- Carries the two batteries of a greenhouse spraying cart and ties its side plates together. Datum: centre of the tray's floor; x across, y along the cart.
- Batteries: each 127 mm wide and 187 mm long, 8.7 kg, in line along y with 7 mm between them. Their bottom edges have a 3 mm radius.
- Side plates: inner faces at x = ±67 mm. The tray is fixed to them for good.
- An M6 hold-down rod stands at the datum, screwed in from above.
- Two brackets are welded underneath. Their feet are 78 mm wide and lie from y = -33 to -11 and from 163 to 185 mm.
- Worst load: a collision at 13.4 m/s² along y.
- Damp air, some acid.
- 300 a year.

The batteries need a floor, four edges and a nut, and the side plates need faces to weld to. One folded blank gives all of that. I use 3 mm S235, laser cut, because it welds to the plates and 300 a year don't pay for a press tool.

The long flanges stand with their outer faces 134 mm apart, flush against the side plates. Their inner faces are 128 mm apart, so the batteries have 0.5 mm a side. At each end an 80 mm wide lip stands 191 mm from the middle, again 0.5 mm from the battery. The bends' 3 mm inner radius matches the batteries' edges.

In a collision 17.4 kg × 13.4 = 233 N pushes on one lip. About 10 mm up, that is 2.3 N m on 80 × 3 mm, or 19 MPa.

The hole in the middle takes an M6 clinch nut from below, which leaves the floor flat. The floor is plain where the brackets are welded. Powder coat follows the welding.

CAD program (CadQuery, mm):

```python
"""Battery tray."""

from math import cos, pi
import cadquery as cq

PLATE = 3
CLINCH = {4: (5.4, 7.9, 2), 5: (6.4, 8.7, 2), 6: (8.7, 11, 4)}  # clinch nuts: shank, body, height
HALF = 70
INSIDE = HALF - PLATE
BATTERY = (127, 187, 203)
BATTERY_GAP = 7


def flange(plane, edge, half_width, length, t, radius=3):
    """A bend and the flange above it, from the sheet's edge outwards, with its free corners rounded."""
    inner, outer = t, 2 * t
    c = cos(pi / 4)
    return (
        cq.Workplane(plane)
        .moveTo(edge, 0)
        .threePointArc((edge + outer * c, outer - outer * c), (edge + outer, outer))
        .lineTo(edge + outer, outer + length)
        .lineTo(edge + inner, outer + length)
        .lineTo(edge + inner, outer)
        .threePointArc((edge + inner * c, outer - inner * c), (edge, t))
        .close()
        .extrude(half_width, both=True)
        .edges(f"|{plane[0]} and >Z")
        .fillet(radius)
    )


x, y, lip = INSIDE - 2 * PLATE, BATTERY[1] + BATTERY_GAP / 2 + 0.5 - PLATE, 40
tray = (
    cq.Workplane("XY")
    .rect(2 * x, 2 * y)
    .circle(CLINCH[6][0] / 2)
    .extrude(PLATE)
)
side = flange("XZ", x, y - 6, 14, PLATE)
end = flange("YZ", y, lip, 14, PLATE)
for wall in (side, end):
    tray = tray.union(wall).union(wall.rotate((0, 0, 0), (0, 0, 1), 180))

result = tray
```
